Datum: the body's centre; x along the rods, y across, z up.

- Moving cylinder of a pneumatic traverse. It slides on two fixed 6 mm rods at y ±11.5, z 0, and carries a lift and gripper.
- End plates stand 342 mm apart. Stroke is 125 mm, with a stop 6 mm proud at each end.
- Each rod has a piston for a 12 mm bore; its seal gets 67.3 mm from centre.
- Each rod passes a guide at both ends: 12.99 mm diameter, 24.7 mm long, with an O-ring near its inner end, held by a 13 mm bore circlip.
- Saddle on top, underside at z 8.5: M4 threads at x ±60, 3 mm dowel holes at x −35 and 46, all at y 0.
- M4 × 16 stop bolt in each end, on the axis; 350 N.
- M5 air fittings on the −y side; two 4 mm round switches on +y.
- Machine bed at z −10. Air at 7 bar.
- 200 a year.

The neighbours fix the length: 342 − 125 − 2 × 6 = 205 mm. The switches need undercut grooves, 4.2 mm round with a 3.3 mm mouth, so I extrude the 46 × 17 mm section with the grooves in it, 1.9 mm from the bores. 6063 suits a thin-lipped section. The bores are machined afterwards, because a die can't hold a seal's fit.

Each end has a 13 mm seat, 27 mm deep, for the guide. Walls there are 2 mm, and 1.4 mm beside the switch grooves, where 7 bar gives only 0.7 × 6.5/1.4 = 3.3 MPa. The M5 ports lie 30 mm from the ends and open into a 12.4 mm relief, followed by a 30° cone, so a piston seal goes in without touching the ports' edges. The full bore starts 69.5 mm from centre, beyond the seal's 67.3 mm.

A 3 mm drill through each port crosses the web and feeds the second bore, with no plug. 20° ramps at the mouth and behind the circlip groove lift the guide's O-ring past both edges.

The model, in CadQuery:

```python
"""Traverse body."""

import math
import cadquery as cq

PITCH = {2: 0.4, 2.5: 0.45, 3: 0.5, 4: 0.7, 5: 0.8}  # ISO metric coarse
CORE = {2.5: 2.05, 3: 2.5, 4: 3.3, 5: 4.2}  # tap drills
CLEAR = {2.5: 2.9, 3: 3.4, 4: 4.5}  # clearance holes
HEAD_ROOM = {3: 6, 4: 7.5}  # counterbores for ISO 4762 heads
DRILL_POINT = 140
EDGE = 0.3  # broken edges and lead-ins
DOWEL = 3
DOWEL_IN = 3.5
PRESS = -0.02
RING_SLOT = 1.1  # DIN 472 groove width
PORT = 5
BORE_LEAD = 30  # degrees, of the cone that eases an O-ring into its bore
RAMP, RAMP_RISE = 20, 0.3  # degrees and height of the cone that lifts an O-ring out of a clip's groove, on the flank that bears no load (ISO 3601-2)
RAMP_L = RAMP_RISE / math.tan(math.radians(RAMP))
BODY_W, BODY_T, BODY_R = 46, 17, 0.5
BODY_OVER = 80  # body length less stroke
BORE = 12
ROD_PITCH = 23
SEAT, SEAT_L = 13, 27  # seat of a rod guide
SEAT_GROOVE, SEAT_LAND = 13.6, 1.2  # circlip groove for a 13 mm bore, DIN 472 and JIS B 2804
SEAT_RAMPS = (0, SEAT_LAND + RING_SLOT)  # for the guide's O-ring, at the mouth and behind the groove
PORT_FROM_END = 30
RELIEF, RELIEF_L = 12.4, PORT_FROM_END + PORT / 2 + 0.2  # the ports open into it, so that the piston's seal goes in clear of their edges
CROSS_HOLE = 3  # air way through the web to the second bore
TRACK, TRACK_MOUTH, TRACK_SINK, TRACK_PITCH = 4.2, 3.3, 2, 6  # grooves for 4 mm round switches
MARK_Y, MARK_W, MARK_DEPTH = -7, 1.2, 0.4  # die line along the load face
BOLT_SINK_TOP, BOLT_SINK_UNDER = 4.5, 6.5  # counterbores of the body's mounting holes
STOP_TAP = 15.5
LENGTH = 125 + BODY_OVER
BOLTS = (-60, 60)
DOWELS = (-35, 46)


def pair(distance):
    return -distance / 2, distance / 2


def drill_depth(d, tapped):
    """A tap drill goes two pitches past the thread."""
    return tapped + 2 * PITCH[d]


def point_length(d):
    return d / 2 / math.tan(math.radians(DRILL_POINT / 2))


def seal_lead_length(d, mouth):
    return (mouth - d) / 2 / math.tan(math.radians(BORE_LEAD))


def rod_bore(y):
    """Bore through the body, with a guide's seat at each end."""
    steps = [  # depth from the end, radius
        (SEAT_RAMPS[0], SEAT / 2 + RAMP_RISE),
        (SEAT_RAMPS[0] + RAMP_L, SEAT / 2),
        (SEAT_LAND, SEAT / 2),
        (SEAT_LAND, SEAT_GROOVE / 2),
        (SEAT_RAMPS[1], SEAT_GROOVE / 2),
        (SEAT_RAMPS[1] + RAMP_L, SEAT / 2),
        (SEAT_L, SEAT / 2),
        (SEAT_L, RELIEF / 2),
        (RELIEF_L, RELIEF / 2),
        (RELIEF_L + seal_lead_length(BORE, RELIEF), BORE / 2),
    ]
    right = [(LENGTH / 2 - depth, r) for depth, r in steps]
    left = [(-x, r) for x, r in reversed(right)]
    return (
        cq.Workplane("XY", origin=(0, y, 0))
        .polyline([(LENGTH / 2, 0), *right, *left, (-LENGTH / 2, 0)])
        .close()
        .revolve(360, (0, 0, 0), (1, 0, 0))
    )


def stop_tap(d=4):
    """Blind tapped hole in the right end."""
    end = LENGTH / 2
    bottom = end - drill_depth(d, STOP_TAP)
    return (
        cq.Workplane("XY")
        .polyline([
            (end, 0),
            (end, d / 2),
            (end - STOP_TAP, d / 2),
            (end - STOP_TAP, CORE[d] / 2),
            (bottom, CORE[d] / 2),
            (bottom - point_length(CORE[d]), 0),
        ])
        .close()
        .revolve(360, (0, 0, 0), (1, 0, 0))
    )


def dowel_seat(x, d=DOWEL):
    """Blind and reamed, for a pressed dowel."""
    r, core = (d + PRESS) / 2, d - 0.2
    reamed, drilled = DOWEL_IN + 0.5, DOWEL_IN + 1.2
    return (
        cq.Workplane("XZ", origin=(x, 0, BODY_T / 2))
        .polyline([
            (0, 0),
            (r + EDGE, 0),
            (r, -EDGE),
            (r, -reamed),
            (core / 2, -reamed),
            (core / 2, -drilled),
            (0, -drilled - point_length(core)),
        ])
        .close()
        .revolve(360, (0, 0, 0), (0, 1, 0))
    )


def extrusion():
    """The extruded section, without its bores."""
    tracks = (
        cq.Workplane("YZ")
        .pushPoints([(BODY_W / 2 - TRACK_SINK, z) for z in pair(TRACK_PITCH)])
        .circle(TRACK / 2)
        .extrude(LENGTH / 2, both=True)
    )
    mouths = (
        cq.Workplane("YZ")
        .pushPoints([(BODY_W / 2 - TRACK_SINK / 2, z) for z in pair(TRACK_PITCH)])
        .rect(TRACK_SINK, TRACK_MOUTH)
        .extrude(LENGTH / 2, both=True)
    )
    mark = (
        cq.Workplane("YZ", origin=(0, MARK_Y, BODY_T / 2))
        .polyline([(-MARK_W / 2, 0), (0, -MARK_DEPTH), (MARK_W / 2, 0)])
        .close()
        .extrude(LENGTH / 2, both=True)
    )
    return (
        cq.Workplane("XY")
        .box(LENGTH, BODY_W, BODY_T)
        .edges("|X")
        .fillet(BODY_R)
        .cut(tracks)
        .cut(mouths)
        .cut(mark)
    )


body = extrusion()
for y in pair(ROD_PITCH):
    body = body.cut(rod_bore(y))
body = body.cut(stop_tap()).cut(stop_tap().mirror("YZ"))

port_places = [(x, 0) for x in pair(LENGTH - 2 * PORT_FROM_END)]
port_face = cq.Workplane("XZ", origin=(0, -BODY_W / 2, 0))
for d, depth in ((PORT, (BODY_W - ROD_PITCH) / 2), (CROSS_HOLE, (BODY_W + ROD_PITCH) / 2)):
    body = body.cut(port_face.pushPoints(port_places).circle(d / 2).extrude(-depth))

bolt_places = [(x, 0) for x in BOLTS]
body = (
    body.copyWorkplane(cq.Workplane("XY", origin=(0, 0, BODY_T / 2)))
    .pushPoints(bolt_places)
    .cboreHole(CLEAR[4], HEAD_ROOM[4], BOLT_SINK_TOP)
)
body = body.cut(
    cq.Workplane("XY", origin=(0, 0, -BODY_T / 2))
    .pushPoints(bolt_places)
    .circle(HEAD_ROOM[4] / 2)
    .extrude(BOLT_SINK_UNDER)
)
for x in DOWELS:
    body = body.cut(dowel_seat(x))

result = body
```
